Two of these stand upright in the nose of a camera drone, 32 mm apart inside, and hold the camera between them. Datum: aircraft centre, y aft, heights from the lower deck's top face.
- Deck and roof are 44 mm apart. Both have seats 10.3 x 3.3 mm at y = -94 and -72, 3 mm deep in the deck and 1.35 mm in the roof.
- The camera is 28 mm wide; a 2 mm cheek on each side, held by the same screws, fills the gap to the plates. It has M2 threads on its pivot, at y = -101, height 25, and 8 mm below it. It tilts from level to 35 degrees up, and must stay as set.
- Its 22 mm lens reaches 24 mm ahead of the pivot and must not touch a wall first.
- A cross bar 3 mm thick and 5 mm high at its ends lies on the deck at y = -120, and needs holding down.
- One side carries a lamp board, 28 x 22 mm, outside at y = -80, height 21; its lead comes inward from the middle.
- A post stands 3.5 mm from the inner face at y = -114.
- Camera load at 10 g: 1.4 N. Yearly need: 1,200.

The seats and the nearby post fix the thickness: 3 mm phenolic laminate, with 0.5 mm left to the post. One routed outline serves both sides.

Tabs of 2.8 mm go into the deck and 1.2 mm into the roof. Both are shorter than their seats, so the 44 mm shoulders carry the load.

The camera turns on a 2.2 mm hole. An arc slot of 8 mm radius takes the second screw; its ends stop the tilt at 0 and 35 degrees, and both screws clamp the angle.

Tilting, the lens's rim comes forward to y = -127.2. The front edge bulges to -130.5, so the plate meets a wall 3 mm earlier. A window behind that edge saves weight.

A notch 3.1 mm wide and 5 mm high drops over the cross bar and presses it on the deck. An opening of 22 x 16 mm passes the lamp lead. Reliefs of 1.1 mm radius clear the corners that a round cutter cannot.

CAD program (FreeCAD, mm):

```python
"""Cage side. Drawn flat: x runs aft from the aircraft's centre and y up, with the lower deck's top face at y = 12."""

import math
import FreeCAD as App
import Part
from FreeCAD import Vector

DECK_Z = 9
DECK_T = 3
ARM_T = 6
MID_T = 3
CAGE_T = 3
SHORT_POST = 35
ARM_Z = DECK_Z + DECK_T
MID_Z = ARM_Z + ARM_T
BAY_Z = MID_Z + MID_T
TOP_Z = BAY_Z + SHORT_POST
M2_FREE = 2.2
TAB_L = 10
TAB_YS = (-94, -72)
TAB_DOWN = 2.8
TAB_UP = 1.2
RELIEF = 1.1
CHIN_Y = -120
CHIN_TENON = 5
CHIN_PLAY = 0.1
CAMERA_Y = -101
CAMERA_Z = 37
TILT_RANGE, LOCK_R = 35, 8  # a second screw runs in an arc under the pivot
LED_Y = -80
LED_Z = 33
LED_L = 28
LED_H = 22


def outline(corners):
    """A face from corners (x, y) or (x, y, radius)."""
    points, bends = [Vector(c[0], c[1], 0) for c in corners], []
    for k, corner in enumerate(corners):
        p, r = points[k], corner[2] if len(corner) > 2 else 0
        if not r:
            bends.append((p, None, p))
            continue
        a, b = (points[k - 1] - p).normalize(), (points[(k + 1) % len(points)] - p).normalize()
        half = a.getAngle(b) / 2
        bends.append((p + a * (r / math.tan(half)), p + (a + b).normalize() * (r / math.sin(half) - r), p + b * (r / math.tan(half))))
    edges = []
    for before, (start, middle, end) in zip([bends[-1], *bends], bends):
        edges.append(Part.LineSegment(before[2], start).toShape())
        if middle is not None:
            edges.append(Part.Arc(start, middle, end).toShape())
    return Part.Face(Part.Wire(edges))


def disc(x, y, radius):
    return Part.Face(Part.Wire(Part.makeCircle(radius, Vector(x, y, 0))))


def polar(centre, radius, angle):
    a = math.radians(angle)
    return centre + Vector(radius * math.cos(a), radius * math.sin(a), 0)


front, back, roof = CHIN_Y - (CAGE_T + CHIN_PLAY) / 2, CHIN_Y + (CAGE_T + CHIN_PLAY) / 2, ARM_Z + CHIN_TENON
notch = [(front, ARM_Z, 0.5), (front, roof), (back, roof), (back, ARM_Z, 0.5)]  # its roof presses the chin bar on the deck

lower_tabs, upper_tabs = [], []
for y in TAB_YS:
    a, b = y - TAB_L / 2, y + TAB_L / 2
    lower_tabs += [(a, ARM_Z), (a, ARM_Z - TAB_DOWN), (b, ARM_Z - TAB_DOWN), (b, ARM_Z)]
for y in reversed(TAB_YS):
    a, b = y - TAB_L / 2, y + TAB_L / 2
    upper_tabs += [(b, TOP_Z), (b, TOP_Z + TAB_UP), (a, TOP_Z + TAB_UP), (a, TOP_Z)]

side = outline([(-125, ARM_Z), *notch, *lower_tabs, (-58, ARM_Z), (-58, TOP_Z), *upper_tabs, (-116, TOP_Z, 4), (-126.5, 50, 8), (-130.5, 41, 14), (-130.5, 27, 14), (-125, 17, 8)])

cuts = []
for y in TAB_YS:
    for x in (y - TAB_L / 2 - RELIEF, y + TAB_L / 2 + RELIEF):
        for z in (ARM_Z, TOP_Z):
            cuts.append(disc(x, z, RELIEF))  # reliefs at the tabs' roots

# reliefs in the notch's flanks
low = roof - 2 * RELIEF
cuts.append(Part.Face(Part.Wire([
    Part.LineSegment(Vector(front, low, 0), Vector(back, low, 0)).toShape(),
    Part.Arc(Vector(back, low, 0), Vector(back + RELIEF, roof - RELIEF, 0), Vector(back, roof, 0)).toShape(),
    Part.LineSegment(Vector(back, roof, 0), Vector(front, roof, 0)).toShape(),
    Part.Arc(Vector(front, roof, 0), Vector(front - RELIEF, roof - RELIEF, 0), Vector(front, low, 0)).toShape(),
])))

cuts.append(outline([(-114, 21, 1.5), (-114, 52, 1.5), (-124, 44, 8), (-124, 29, 8)]))

cuts.append(disc(CAMERA_Y, CAMERA_Z, M2_FREE / 2))
pivot = Vector(CAMERA_Y, CAMERA_Z, 0)
start, end = 270 - TILT_RANGE, 270
inner, outer = LOCK_R - M2_FREE / 2, LOCK_R + M2_FREE / 2
cuts.append(Part.Face(Part.Wire([
    Part.Arc(polar(pivot, outer, start), polar(pivot, outer, (start + end) / 2), polar(pivot, outer, end)).toShape(),
    Part.Arc(polar(pivot, outer, end), polar(polar(pivot, LOCK_R, end), M2_FREE / 2, end + 90), polar(pivot, inner, end)).toShape(),
    Part.Arc(polar(pivot, inner, end), polar(pivot, inner, (start + end) / 2), polar(pivot, inner, start)).toShape(),
    Part.Arc(polar(pivot, inner, start), polar(polar(pivot, LOCK_R, start), M2_FREE / 2, start - 90), polar(pivot, outer, start)).toShape(),
])))

# way for the LED board's lead
w, h = (LED_L - 6) / 2, (LED_H - 6) / 2
cuts.append(outline([(LED_Y - w, LED_Z - h, 4), (LED_Y + w, LED_Z - h, 4), (LED_Y + w, LED_Z + h, 4), (LED_Y - w, LED_Z + h, 4)]))

result = side.cut(cuts).extrude(Vector(0, 0, CAGE_T))
Part.show(result)
```
